- Holds a round turn lamp beside a scrubber's steering column, one on each side.
- Datum: x rearward from the rear axle, y outward from the column's middle, z from the lamp's axis.
- Lamp: body 49.7 across and 18 deep, rim 60, looking forward at y 180.
- Column side, ABS: from y 146 at x -1045 toward a corner at x -1008, y 144, which is rounded by 60, then running in toward y 88 at x -944. From z -11 up it is a collar that leans in by 1°; its front edge runs back from x -1044 to x -1040 at z 40.
- The lamp's lead enters the column through an 8 mm hole at x -1002, z +8.
- A front panel that must come off ends at x -1045; stay behind it.
- Gets brushed by racking and coats; splash water.
- 600 a year.

Left and right would normally need two moulds. I make the pod symmetrical above and below the lamp's axis, so the same piece turned over fits the other side, and one small injection mould makes all 600.

It is a rounded ABS box with 3 mm walls, 78 high around the lamp, so 9 mm of face shows beyond the 60 mm rim. Front to back it measures about 68, which leaves the 18 mm lamp body ample space for its lead. Its front stays at least 1.4 mm behind the removable panel's edge.

The side toward the column is open and cut to the column's outline. It can therefore be glued along its edge, and the lead crosses inside, out of the wet. The cut is upright, though, so the collar's lean leaves a gap that grows to 0.9 mm at the pod's top, and the front wall runs off the collar's front edge, wholly so from z 33 up. The glue must be a gap-filling one for ABS, with its bead carried round the upper front corner, or splash water gets in there. The mould opens across the machine, and the walls along its draw have 1° of draft. The 50 mm lamp seat is drilled afterwards, square to the drafted face, so the mould needs no slide. The rear edges are rounded by 16.

CAD program (FreeCAD, mm):

```python
"""Lamp pod, drawn for the left side: outward is -y."""

import math
import FreeCAD as App
import Part
from FreeCAD import Vector

Z = Vector(0, 0, 1)


def sin(a): return math.sin(math.radians(a))


def cos(a): return math.cos(math.radians(a))


def tan(a): return math.tan(math.radians(a))


def outline(points, inset=0.0):
    """A face through corners (x, y) or (x, y, radius), drawn smaller all round by inset."""
    area = sum(a[0] * b[1] - b[0] * a[1] for a, b in zip(points, [*points[1:], points[0]]))
    points = list(points) if area > 0 else list(points)[::-1]
    corners = []
    for before, here, after in zip([points[-1], *points], points, [*points[1:], points[0]]):
        at = Vector(here[0], here[1], 0)
        a = (at - Vector(before[0], before[1], 0)).normalize()
        b = (Vector(after[0], after[1], 0) - at).normalize()
        turn = math.atan2(a.cross(b).z, a.dot(b))
        side = math.copysign(1, turn)
        at = at + Z.cross(a + b) * (inset / (1 + a.dot(b)))
        r = max(here[2] - side * inset, 0) if len(here) > 2 else 0
        run = r * abs(math.tan(turn / 2))
        start, end = at - a * run, at + b * run
        middle = at
        if r > 0:
            centre = start + Z.cross(a) * (side * r)
            middle = centre + (at - centre).normalize() * r
        corners.append((start, middle, end))
    edges = []
    for (start, middle, end), (following, _, _) in zip(corners, [*corners[1:], corners[0]]):
        if (end - start).Length > 1e-6:
            edges.append(Part.Arc(start, middle, end).toShape())
        if (following - end).Length > 1e-6:
            edges.append(Part.LineSegment(end, following).toShape())
    return Part.Face(Part.Wire(edges))


def mirrored(half):
    """The corners of one side, and the same across y = 0."""
    return [*half, *((x, -y, *r) for x, y, *r in half[::-1])]


def flat(points, start, end, inset=0.0):
    """The outline in x, y, extruded along z, smaller all round by inset."""
    face = outline(points, inset).translated(Vector(0, 0, start + inset))
    return face.extrude(Vector(0, 0, end - start - 2 * inset))


def front(points, start, end, inset=0.0):
    """The outline in y, z, extruded along x, smaller all round by inset."""
    face = outline(points, inset)
    face.Placement = App.Placement(Vector(start + inset, 0, 0), App.Rotation(Vector(1, 1, 1), 120))
    return face.extrude(Vector(end - start - 2 * inset, 0, 0))


COLUMN_HALF = 146
COLUMN_SEAM = -1045
COLUMN_BACK = -944
PANEL_WALL = 3
BACK_PLAN = mirrored([(-1100, COLUMN_HALF + 3), (-1008, COLUMN_HALF - 2, 60), (COLUMN_BACK, 88, 40)])
LAMP_Y = 180
LAMP_D = 50
POD_D = 78
POD_FRONT = COLUMN_SEAM + 2
POD_BACK = -975
LAMP_SEAT = Vector(POD_FRONT, -LAMP_Y, 0)  # on the pod's drafted face
LAMP_AXIS = Vector(cos(1), sin(1), 0)  # into the pod


def lamp_pod_body(w=0):
    root, tip, r = -LAMP_Y + 100, -LAMP_Y - POD_D / 2, POD_D / 2
    draft = lambda y: (y + LAMP_Y) * tan(1)
    body = front(mirrored([(root, r + draft(root)), (tip, r + draft(tip), r - 1)]), -1100, -900, w)
    body = body.common(flat([(POD_FRONT - draft(root), root), (POD_FRONT - draft(-250), -250),
                             (POD_BACK + draft(-250), -250), (POD_BACK + draft(root), root)], -60, 60, w))
    # the rim of the back face, except at the root
    rim = [e for e in body.Edges if e.CenterOfMass.x > POD_BACK - 8 and e.CenterOfMass.y < root - 10]
    return body.makeFillet(16 - w, rim)


def lamp_pod_blank():
    return lamp_pod_body().cut(lamp_pod_body(PANEL_WALL)).cut(flat(BACK_PLAN, -60, 60))


blank = lamp_pod_blank()
hole = Part.makeCylinder(LAMP_D / 2, PANEL_WALL + 2, LAMP_SEAT - LAMP_AXIS, LAMP_AXIS)

result = blank.cut(hole)
Part.show(result)
```
